A motor shaft may sit off the axis of the gear that it drives. Design the floating piece between the two, which passes on the torque and takes up 0.3 mm of offset in each of two crossed directions.

On the rear side is a hub disc, 29.5 mm across and 1.7 mm thick, with two opposite slots, 5 mm wide and open outward from 9.2 mm off the axis. The hub's 18 mm barrel passes through your piece. On the front side is a cam with two slots a quarter turn from the first. They are 5 mm wide and 1.9 mm deep and end at 14 mm with R1.5 corners. Disc and cam faces are 1.5 mm apart.

Torque is 0.4 N m rated and 1.6 N m at worst, in grease. A gear of 81 to 1 follows, and backlash after it may be 10 arc seconds in all. 4,000 a year; hardened work can only be ground.

Backlash governs this piece. The lugs are 4.98 mm wide in 5 mm slots. Taken at the lugs' outer ends, the play is 0.02 / 12.2 + 0.02 / 14.3 rad, which becomes 7.7 arc seconds after the gear. Wear would add to that, so the slider is 42CrMo4, hardened, with faces and lug flanks ground. It starts as a turned ring whose faces are milled down round the lugs.

The ring is 1.4 mm thick, which leaves 0.05 mm at each face. Its 18.8 mm bore clears the barrel by 0.4 mm, more than the offset.

The front lugs end at 12.2 mm. Shifted by 0.3 mm, they stop just where the slot's corners begin. The rear lugs follow the 29 mm rim and start at 9.7 mm, 0.5 mm from the slot's floor. All lugs are 1.7 mm high, so the rear ones fill the disc without standing out behind it.

The part in build123d (millimetres):

```python
"""Oldham slider."""

from build123d import *

SLOT_W = 5
SLIDER_D, LUG_FROM = 29, 9.7
LUG_PLAY = 0.02  # each slot is gauged and finished to suit the ground lugs: 8 arc seconds at the output
END_PLAY = 0.05  # at each of the ring's two faces, toward the disc and toward the cam
SLIDER_T, SLIDER_BORE, LUG_H, FRONT_LUG_TO = 1.5 - 2 * END_PLAY, 18.8, 1.7, 12.2
OUTWARD = (Align.MIN, Align.CENTER)


def annulus(d, bore, z=0):
    with BuildSketch(Plane.XY.offset(z)) as ring:
        Circle(d / 2)
        Circle(bore / 2, mode=Mode.SUBTRACT)
    return ring.sketch


with BuildPart() as slider:
    extrude(annulus(SLIDER_D, SLIDER_BORE), SLIDER_T)
    with BuildSketch(Plane.XY.offset(SLIDER_T)), PolarLocations(LUG_FROM, 2):  # lugs for the cam
        Rectangle(FRONT_LUG_TO - LUG_FROM, SLOT_W - LUG_PLAY, align=OUTWARD)
    extrude(amount=LUG_H)
    with BuildSketch():  # lugs for the hub
        with PolarLocations(LUG_FROM, 2, 90):
            Rectangle(SLIDER_D / 2, SLOT_W - LUG_PLAY, align=OUTWARD)
        Circle(SLIDER_D / 2, mode=Mode.INTERSECT)
    extrude(amount=-LUG_H)

result = slider.part
```
